- Holds and guides a hand-operated lock pin that stops one axis of a test table during loading. The same piece serves three axes.
- Datum: the flat mounting face. The pin's axis runs parallel to it, 62 mm above.
- Pin: 16 mm nose, 18 mm stroke. It enters a steel eye whose face is 4 mm ahead of the bracket, and must withdraw fully behind the bracket's front.
- The pin has ring notches 12 and 30 mm from its tip, for a 5 mm ball that must hold it at both ends.
- Behind the guide sits a barrel with a 46 mm flange on the pin's axis. Two M4 screws hold it, on a 37 mm circle at 45° to the mounting face: seen from behind, one at the upper left and one at the lower right. A switch lead comes down from it and leaves through the mounting face, 45 mm behind the front.
- Load: 1.6 kN sideways on the pin, about 10 mm ahead of the bracket.
- Narrowest mounting lug: 74 mm wide.
- Indoors; 36 a year.

A side load of 1.6 kN acts 62 mm above the base, so the bracket must resist 100 N m of tipping without letting the pin lean. I mill it in one piece, 56 × 66 × 88 mm, from a C45 block sawn to 60 × 70 × 92 mm, so that every face cleans up.

The front wall is 24 mm thick, which gives the reamed 16 mm bore a guide of one and a half diameters. Its 88 mm height covers the barrel's flange, which reaches 62 + 23 = 85. Behind the wall the block is cut away to a 14 mm foot, with two M8 screws and a 6 mm hole for the lead. An 8 mm cheek stays on one side and ties wall to foot; the other side is open for a hand and a key.

The detent comes in from the cheek's side, 14 mm behind the front. Half the width, 33 mm, holds ball, spring and an M8 grub screw in line. With the tip drawn back 2 mm, both notches stop there.

The part in CadQuery (millimetres):

```python
"""Lock bracket."""

import cadquery as cq

PITCH = {3: 0.5, 4: 0.7, 5: 0.8, 6: 1, 8: 1.25, 10: 1.5, 12: 1.75, 16: 2}
CLEARANCE = {3: 3.4, 4: 4.5, 5: 5.5, 6: 6.6, 8: 9, 10: 11, 12: 13.5, 16: 18}


def tapped(spots, m, depth):
    """Cutter for blind threads; a blind thread has three pitches of tap drill under it."""
    thread = spots.circle(m / 2).extrude(-depth)
    tap_drill = spots.circle((m - PITCH[m]) / 2).extrude(-depth - 3 * PITCH[m])
    return thread.union(tap_drill)


PIN_D = 16
PIN_HEIGHT = 62
LOCK_L = 56
LOCK_W = 66
LOCK_H = 88
LOCK_WALL = 24
LOCK_FOOT = 14
LOCK_CHEEK = 8
LOCK_AT, SENSE_X, DETENT_X = [(42, 11), (42, -22)], 45, 14

# The nook is open at the front, the top and one side
nook = (
    cq.Workplane("XY")
    .box(LOCK_L, LOCK_W, LOCK_H, centered=False)
    .edges("|X")
    .fillet(6.5)
    .translate((LOCK_WALL, -LOCK_W / 2 - 8, LOCK_FOOT))
)
part = (
    cq.Workplane("XY")
    .box(LOCK_L, LOCK_W, LOCK_H, centered=(False, True, False))
    .cut(nook)
)

# Screw and wire holes in the foot
foot = cq.Workplane("XY", origin=(0, 0, LOCK_FOOT))
part = part.cut(foot.pushPoints(LOCK_AT).circle(CLEARANCE[8] / 2).extrude(-LOCK_FOOT))
part = part.cut(foot.moveTo(SENSE_X, 0).circle(6 / 2).extrude(-LOCK_FOOT))

# Lock bore and barrel screws in the wall
barrel = cq.Workplane("YZ", origin=(LOCK_WALL, 0, PIN_HEIGHT))
part = part.cut(barrel.circle(PIN_D / 2).extrude(-LOCK_WALL))
part = part.cut(tapped(barrel.polarArray(37 / 2, 135, 360, 2), 4, 11))

# Detent, from the side into the lock bore
detent = cq.Workplane("ZX", origin=(DETENT_X, LOCK_W / 2, PIN_HEIGHT))
part = part.cut(detent.circle(5.2 / 2).extrude(-LOCK_W / 2))
part = part.cut(tapped(detent, 8, 11))

result = part
```
